Speed and run time of a bench centrifuge are set by turning one control, and pushing it switches between the two. Design what the fingers hold. Heights are from the floor of the panel's recess, radii from the encoder shaft's axis.

- Shaft: 6 mm, flatted to 4.5 mm over its last 10 mm, ending at 11 mm height.
- Turning takes up to 20 N mm, with a click every 18°. Pushing takes about 6 N over 0.5 mm.
- The recess's rim, 1.2 mm high, runs past the shaft at 8.6 mm radius on the lower side. Nothing may rub on it, pushed or not.
- Raised keys begin at 13.9 mm radius.
- It goes on from the front without a visible screw, and must not feel loose on the shaft.
- Gloved hands; wiped with detergent or 70% ethanol.
- 3,000 a year.

At 25 mm across, the knob uses the space between the keys and still clears them by 1.4 mm. The stiffest click then needs 20 / 12.5 = 1.6 N at the rim, and 24 flutes, 0.5 to 0.6 mm deep, give gloved fingers a hold.

The shaft's end meets the bottom of the 8.5 mm deep bore. This sets the knob's lower edge 2.5 mm above the recess floor: 1.3 mm over the rim, 0.8 mm when pushed.

A D-shaped bore, 5.96 mm wide and 4.46 mm across the flat, carries the torque. The 9 mm boss round it is slit 1 mm wide, so a catalogue spring ring at its open end can squeeze it onto the shaft and take out the play without a screw. A wider mouth, 2.5 mm deep, guides the shaft in.

It is moulded in ABS as a hollow cap with a 2 mm top and a rim of at most 2.5 mm, which avoids a thick core that would sink. Bore, hollow and slit all open downward, so no slides are needed. The clamped boss should be tested with ethanol.

The part in build123d (millimetres):

```python
"""Knob. z = 0 is its lower edge, 2.5 mm above the floor of the panel's recess."""

from build123d import *

UP = (Align.CENTER, Align.CENTER, Align.MIN)
KNOB_D = 25
KNOB_H = 10.5
FLUTES = 24
KNOB_BOSS_D = 9
KNOB_ROOTS = (0.8, 1)

with BuildPart() as knob:
    Cone(KNOB_D / 2, KNOB_D / 2 - 0.5, KNOB_H, align=UP)
    fillet(knob.edges().sort_by(Axis.Z)[-1], 1)
    with PolarLocations(KNOB_D / 2 + 0.8, FLUTES, 180 / FLUTES):
        Cone(1.4, 1.8, KNOB_H, align=UP, mode=Mode.SUBTRACT)
    with BuildSketch():
        Circle(KNOB_D / 2 - 2.5)
        Circle(KNOB_BOSS_D / 2, mode=Mode.SUBTRACT)
    extrude(amount=KNOB_H - 2, taper=0.6, mode=Mode.SUBTRACT)
    for root, radius in zip(knob.edges(Select.LAST).group_by(Axis.Z)[-1].sort_by(SortBy.LENGTH), KNOB_ROOTS):
        fillet(root, radius)
    with BuildSketch():  # a ring squeezes the slit boss on the shaft
        Rectangle(1, KNOB_BOSS_D + 2)
    extrude(amount=KNOB_H - 3, taper=0.6, mode=Mode.SUBTRACT)
    with BuildSketch():  # for a 6 mm shaft flatted to 4.5
        Circle(2.98)
        split(bisect_by=Plane.YZ.offset(1.48), keep=Keep.BOTTOM)
    extrude(amount=KNOB_H - 2, mode=Mode.SUBTRACT)
    Cone(3.3, 3.1, 2.5, align=UP, mode=Mode.SUBTRACT)

result = knob.part
```
